This stub joins a scanner motor's magnet to its mirror. Datum: the magnet's front shoulder, z forward; x lies in the mirror's plane; angles seen from the front.

- Magnet: Ø3.38, magnetised across, behind z = 0. A tenon 1.58 wide and 0.5 high crosses its end, 66° clockwise from x.
- It turns in a plastic bore of Ø4.4; nothing may rub.
- Ball bearing: bore 2, 2.5 wide, rear face at z = 2. Its inner ring is Ø2.9, with a fixed shield outside that.
- Mirror: glass, 7 x 11 x 0.6, centred on the axis, near end at z = 6.3. The coated face looks to −y and should stay as clear as possible; the back must lie parallel to the axis.
- Torque: 3.75 mN m peak, reversing thousands of times a second.
- Inertia counts more than anything. 6,000 a year.

The shaft must hold magnet and mirror true on one axis and weigh little. I use stainless 303, since magnetic steel round the magnet would divert its flux. It's turned, then the journal is ground to 1.98 mm for a bonded bearing, and the cup is bored running on that journal.

The cup is 3 mm deep with a 3.4 mm bore and a 4.05 mm outside, so it clears the plastic by about 0.18 mm. Less the slit, the bond has (π × 3.4 − 2 × 1.6) × 3 = 22 mm², and at 1.7 mm radius the peak torque puts only 0.1 MPa on it. The slit, 1.6 mm wide across the cup, takes the tenon, which fixes the poles to the mirror, and lets out spare adhesive.

A Ø2.7 shoulder meets the bearing's inner ring and stays off the shield.

The tip ends at z = 8.3 with a slot 0.7 wide and 2 deep. The mirror's back lies on the full-length jaw. The other jaw is cut back to a lip 0.5 mm long, out of the beam.

The part in CadQuery (millimetres):

```python
"""Front shaft. The mirror's back lies on the long jaw, at +y, which sets it parallel to the axis. The other jaw is cut back to a lip, out of the beam."""

import cadquery as cq

FIT = 0.02  # play of bonded seats
END_PLAY = 0.2  # keeps the moulded former clear of the housing and of the bearing seat
LEAD_IN, BREAK = 0.3, 0.1
NOSE_WALL = 0.8
LEAD_ANGLE = 30
SHAFT_D = 2
BEARING_W = 2.5
JOURNAL_D = SHAFT_D - FIT
IRON_L = 17.3
COIL_L = 16.2
CUP_D, CUP_BORE, CUP_DEPTH, CUP_HEEL, CUP_FLOOR, SHOULDER_D = 4.05, 3.4, 3, 0.7, 1.3, 2.7
MAGNET_L = 14
CUP_SLIT, TENON_H = 1.6, 0.5
SHAFT_OUT, SLOT_W, SLOT_DEPTH = 3, 0.7, 2
LIP_L = 0.5  # the short jaw on the coated face
MIRROR_T = 0.6
IRON_Z = NOSE_WALL + BEARING_W
COIL_MIDDLE = IRON_L - END_PLAY - COIL_L / 2  # from the iron's front face
MAGNET_Z = IRON_Z + COIL_MIDDLE - MAGNET_L / 2
FRONT_SHOULDER, FRONT_END = MAGNET_Z - IRON_Z, MAGNET_Z + SHAFT_OUT  # from the magnet's shoulder
MIRROR_ANGLE = -36  # the mirror's plane at mid travel
FRONT_SLIT_ANGLE = MIRROR_ANGLE - LEAD_ANGLE


def make_stub(shoulder, tip, slit_angle):
    """A stub shaft, with its cup's floor at z = 0. The slit across the cup keys the magnet's tenon, and lets out air and spare adhesive."""
    bore = CUP_BORE / 2
    stub = (
        cq.Workplane("XZ")
        .polyline([(0, 0), (bore, 0), (bore, LEAD_IN - CUP_DEPTH), (bore + BREAK, -CUP_DEPTH), (CUP_D / 2, -CUP_DEPTH), (CUP_D / 2, CUP_HEEL),
                   (SHOULDER_D / 2, CUP_FLOOR), (SHOULDER_D / 2, shoulder), (JOURNAL_D / 2, shoulder), *tip])
        .close()
        .revolve(360, (0, 0, 0), (0, 1, 0))
    )
    slit = (
        cq.Workplane("XY", origin=(0, 0, -CUP_DEPTH))
        .transformed(rotate=(0, 0, slit_angle))
        .rect(2 * CUP_D, CUP_SLIT)
        .extrude(CUP_DEPTH + TENON_H + BREAK)
    )
    return stub.cut(slit)


tip = [(JOURNAL_D / 2, FRONT_END - LEAD_IN), (JOURNAL_D / 2 - BREAK, FRONT_END), (0, FRONT_END)]
shaft = make_stub(FRONT_SHOULDER, tip, FRONT_SLIT_ANGLE)
for width, depth in ((SLOT_W, SLOT_DEPTH), (SHAFT_D, SLOT_DEPTH - LIP_L)):
    shaft = shaft.cut(
        cq.Workplane("XY", origin=(0, MIRROR_T / 2 - width, FRONT_END - depth))
        .box(CUP_D, width, depth, centered=(True, False, False))
    )

result = shaft
```
